Please design the cross member that joins the two side walls of a 19-inch case along each long edge of its front and rear panels. One design should serve all four places: 1,600 a year.

Datum: the panel's inner face, the case's top surface and the middle of its width.
- Side walls: bearing faces 431.4 mm apart; M4 screws come through them 13 and 32 mm behind the panel, 7.25 mm down.
- Panel: M2.5 screws at 0 and ±208.3 mm, 5 mm down.
- Cover: 2 mm sheet, flush with the top, its edge 15.4 mm behind the panel; M2.5 screws at ±128 mm, 23.5 mm behind the panel.

Stay within 12.5 mm of the top surface, since a deck lies there in the lower pair. A hand may lean on the cover's edge with 150 N. Indoor use, and the case must stay earthed through its joints.

Everything this member does is the same along its length, apart from a few holes, so it is an extrusion: 6063-T6, sawn to 431.4 mm, with a conductive passivated finish for the earth path.

The section is 36 x 11 mm. A 5 mm lip faces the panel and gives an M2.5 screw eleven turns. Behind a 15 mm land the top drops 2 mm to seat the cover flush, on a 4.5 mm web that takes the cover screws. Two 8 mm bosses hold 3.3 mm screw ports, tapped M4 for 16 mm at each end. The ports are open below through a 1.7 mm slit, so the die needs no hollow chamber.

Counting only the lip and the bosses, less the width of their bores, 150 N at mid-span gives about 75 MPa, against a yield of some 170 MPa.

The part in CadQuery (millimetres):

```python
"""Rail."""

import cadquery as cq

WIDTH = 443
WALL = 5.8
SPAN = WIDTH - 2 * WALL
PANEL_T = 2.5
PANEL_SCREW_X, PANEL_SCREW_DROP = (-208.3, 0, 208.3), 5
RAIL_TOP, LEDGE = 15, 2
RAIL_W, RAIL_H, RAIL_FACE, RAIL_ROOF, LEDGE_T = 36, 11, 5, 3, 4.5
PORT_Y, PORT_DROP, PORT_BOSS, PORT_SLIT, PORT_TAP = (13, 32), 7.25, 8, 1.7, 16
COVER_SCREW_X, COVER_SCREW_Y = 128, 26
PITCH = {2.5: 0.45, 3: 0.5, 4: 0.7}

port = 4 - PITCH[4]
ports = [(y, -PORT_DROP) for y in PORT_Y]

rail = (
    cq.Workplane("YZ")
    .polyline([
        (0, 0),
        (RAIL_TOP, 0),
        (RAIL_TOP, -LEDGE),
        (RAIL_W, -LEDGE),
        (RAIL_W, -RAIL_H),
        (PORT_Y[1] - PORT_BOSS / 2, -RAIL_H),
        (PORT_Y[1] - PORT_BOSS / 2, -LEDGE - LEDGE_T),
        (PORT_Y[0] + PORT_BOSS / 2, -LEDGE - LEDGE_T),
        (PORT_Y[0] + PORT_BOSS / 2, -RAIL_H),
        (PORT_Y[0] - PORT_BOSS / 2, -RAIL_H),
        (PORT_Y[0] - PORT_BOSS / 2, -RAIL_ROOF),
        (RAIL_FACE, -RAIL_ROOF),
        (RAIL_FACE, -RAIL_H),
        (0, -RAIL_H),
    ])
    .close()
    .extrude(SPAN / 2, both=True)
    .edges("|X")
    .fillet(0.4)
)

# screw ports, slit open to the underside and tapped from both ends
rail = rail.cut(cq.Workplane("YZ").pushPoints(ports).circle(port / 2).extrude(SPAN / 2, both=True))
rail = rail.cut(
    cq.Workplane("YZ")
    .pushPoints([(y, -PORT_DROP - RAIL_H / 2) for y in PORT_Y])
    .rect(PORT_SLIT, RAIL_H)
    .extrude(SPAN / 2, both=True)
)
for side in (-1, 1):
    rail = rail.cut(
        cq.Workplane("YZ", origin=(side * SPAN / 2, 0, 0))
        .pushPoints(ports)
        .circle(2)
        .extrude(-side * PORT_TAP)
    )

# panel screws
rail = rail.cut(
    cq.Workplane("XZ")
    .pushPoints([(x, -PANEL_SCREW_DROP) for x in PANEL_SCREW_X])
    .circle(1.25)
    .extrude(-RAIL_FACE)
)

# cover screws
rail = rail.cut(
    cq.Workplane("XY")
    .pushPoints([(x, COVER_SCREW_Y - PANEL_T) for x in (-COVER_SCREW_X, COVER_SCREW_X)])
    .circle(1.25)
    .extrude(-RAIL_H)
)

result = rail
```
